- Gives a lock screw something to pull on inside a thin tail boom.
- Datum: boom axis, at the screw's centreline.
- Boom: 16 mm inside, 1 mm wall, with a 3.4 mm hole at the bottom.
- Screw: M3, from below; its tip stops 3 mm below the axis. It pulls the boom down into its socket and is undone for service, so the thread must last.
- Leads run through the boom past this piece. They lie within 6 mm of the axis, from 0.5 mm below it upward, and must not be pinched or touch the screw.
- It goes in from the boom's open front end and stays there.
- Length along the boom: up to 20 mm.
- Quantity: 300 a year.

A 1 mm wall can't hold a lasting M3 thread, so the plug carries a heat-set insert. It sits in the lower part of the tube with its mouth 7.5 mm below the axis, and the screw passes fully through its 4 mm length. The insert is 4 mm across and the boom's hole only 3.4, so even if it came loose in the plastic the boom wall would catch it.

The body is 15.7 mm across and 14 mm long, which leaves a thin glue gap in the 16 mm tube. Both ends are chamfered for entry.

Everything from 1.5 mm below the axis upward is hollowed out, save a 1.2 mm wall. That leaves the leads a passage of 6.65 mm radius. The thin arch adds glue area round the tube.

Laser-sintered PA12 lets the insert be melted in and needs no tool for such a small piece.

CAD program (CadQuery, mm):

```python
"""Boom plug. Glued into the boom: the nut of the lock screw, with a way for the leads above it

Drawn in the aircraft's coordinates, z up: the boom's axis runs along y at x = 0, z = 62, and the screw's centreline is at y = 200.
"""

import cadquery as cq

FIT = 0.3  # play in every printed hole and seat
BOOM_D = 18
BOOM_WALL = 1
BOOM_Z = 62
BOOM_LOCK_Y = 200
BOOM_PLUG_L, BOOM_PLUG_WALL, BOOM_PLUG_Z, BOOM_INSERT_Z = 14, 1.2, 60.5, 54.5

INSERT_D, INSERT_L = 4, 4


def bore(z, d):
    """A cylinder on the screw's centreline, between two heights."""
    return cq.Workplane("XY", origin=(0, BOOM_LOCK_Y, z[0])).circle(d / 2).extrude(z[1] - z[0])


d = BOOM_D - 2 * BOOM_WALL - FIT
end = cq.Workplane("XZ", origin=(0, BOOM_LOCK_Y + BOOM_PLUG_L / 2, BOOM_Z))

leads = (
    end.circle(d / 2 - BOOM_PLUG_WALL)
    .extrude(BOOM_PLUG_L)
    .intersect(
        cq.Workplane("XY", origin=(0, BOOM_LOCK_Y, BOOM_PLUG_Z))
        .box(2 * d, BOOM_PLUG_L, 80 - BOOM_PLUG_Z, centered=(True, True, False))
    )
)

plug = (
    end.circle(d / 2)
    .extrude(BOOM_PLUG_L)
    .edges("%CIRCLE")
    .chamfer(0.4)
    .cut(leads)
    # For a heat-set M3 insert, with room behind it for the screw's tip.
    .cut(bore((50, BOOM_INSERT_Z + INSERT_L), INSERT_D))
    .cut(bore((BOOM_INSERT_Z, BOOM_INSERT_Z + 7), 3.2))
)

result = plug
```
